Each lead of a control transformer ends in a push-on connector for a tab of 6.35 x 0.81 mm. This is the live part of it, which sits in an insulating sleeve.

Depths run from the sleeve's mouth, heights from the floor of its throat.
- The sleeve's room is 8.15 mm wide with top corners bevelled by 0.9 mm, spans heights -0.18 to 3.58 mm, and ends at a shoulder 8.4 mm deep.
- From there a throat 3 mm wide and 2.6 mm high runs to depth 14.1. Its corner radii are 0.75 mm at the floor and 1.45 mm at the top.
- Behind the throat, a funnel with a 1.7 mm neck, centred at height 1.3 mm, guides in the stripped strands of an 18 AWG lead.
- The hole in a seated tab lies at depth 3.5 mm.

It carries up to 3.125 A in a control box at 40 °C. An installer pushes it on by hand, and the lead may be pulled with 44 N. With four to a transformer, we need 200,000 a year.

At 200,000 a year a spring contact with a crimp comes from a progressive die. Brass C260 of 0.4 mm conducts, springs and takes tight bends; 3 µm of tin protects the contact faces.

The side walls stand 6.8 mm apart, 0.45 mm more than the tab, and curl over into two rolls. The gap under them is 0.7 mm, so a 0.81 mm tab lifts them by 0.11 mm and is gripped. Their front corners are cut back over 1.6 mm to guide the tab in. A dimple 0.08 mm high, with 15° flanks, catches in the tab's hole yet lets go when pulled.

The rolls end at the sleeve's shoulder, which backs them up as the connector is pushed on.

The open barrel fills the throat and is crimped together with the sleeve. Its bore of 2.2 x 1.8 mm is larger than the funnel's neck, so no strand meets an edge.

The neck between rolls and barrel is 1.5 x 0.4 mm. It carries 3.125 / 0.6 = 5.2 A/mm² over only 1.2 mm of length.

The part in build123d (millimetres):

```python
"""Receptacle. y runs from the front of the rolls, 0.6 mm inside the sleeve's mouth; z from the floor of its throat."""

from math import radians, tan
from build123d import *

BRASS_T, ROLL_L, BARREL_FROM, BARREL_TO = 0.4, 7.8, 9, 13.5
ROLL_PATH = [3.05, (90, 0.35), 1.25, (217, 1.1)]
LEAD_IN_Z, LEAD_IN_H, LEAD_IN_L = 1.2, 1.2, 1.6  # the rolls' front corners are cut back to guide the tab
BARREL_PATH = [0.75, (90, 0.35), 0.4, (90, 1.05)]  # bore 2.2 x 1.8 for 22 to 18 AWG; drawn before the crimp
DETENT_D, DETENT_H, DETENT_FLANK, DETENT_Y = 0.8, 0.08, 15, 2.9  # catches in the tab's hole


def bent_section(path, t):
    """The section of a strip that starts along +x with its underside at the origin."""
    with BuildSketch() as section:
        with BuildLine():
            last = Line((0, t / 2), (path[0], t / 2))
            for move in path[1:]:
                if isinstance(move, tuple):
                    last = JernArc(last @ 1, last % 1, move[1] + t / 2, move[0])
                else:
                    last = Line(last @ 1, last @ 1 + (last % 1) * move)
        trace(line_width=t)
    return section.sketch


with BuildPart() as receptacle:
    for path, y0, y1 in ((ROLL_PATH, 0, ROLL_L), (BARREL_PATH[:1], ROLL_L, BARREL_FROM), (BARREL_PATH, BARREL_FROM, BARREL_TO)):
        with BuildSketch(Plane.XZ.offset(-y0)):
            add(bent_section(path, BRASS_T))
        extrude(amount=y1 - y0, dir=(0, 1, 0))
    mirror(about=Plane.YZ)
    with BuildSketch(Plane.YZ):
        Polygon((0, 2 * BRASS_T), (LEAD_IN_L, 2 * BRASS_T), (LEAD_IN_L, LEAD_IN_Z), (0, LEAD_IN_Z + LEAD_IN_H), align=None)
    extrude(amount=ROLL_PATH[0], both=True, mode=Mode.SUBTRACT)
    for z, mode in ((BRASS_T, Mode.ADD), (0, Mode.SUBTRACT)):
        with Locations((0, DETENT_Y, z + DETENT_H / 2)):
            Cone(DETENT_D / 2 + DETENT_H / tan(radians(DETENT_FLANK)), DETENT_D / 2, DETENT_H, mode=mode)

result = receptacle.part
```
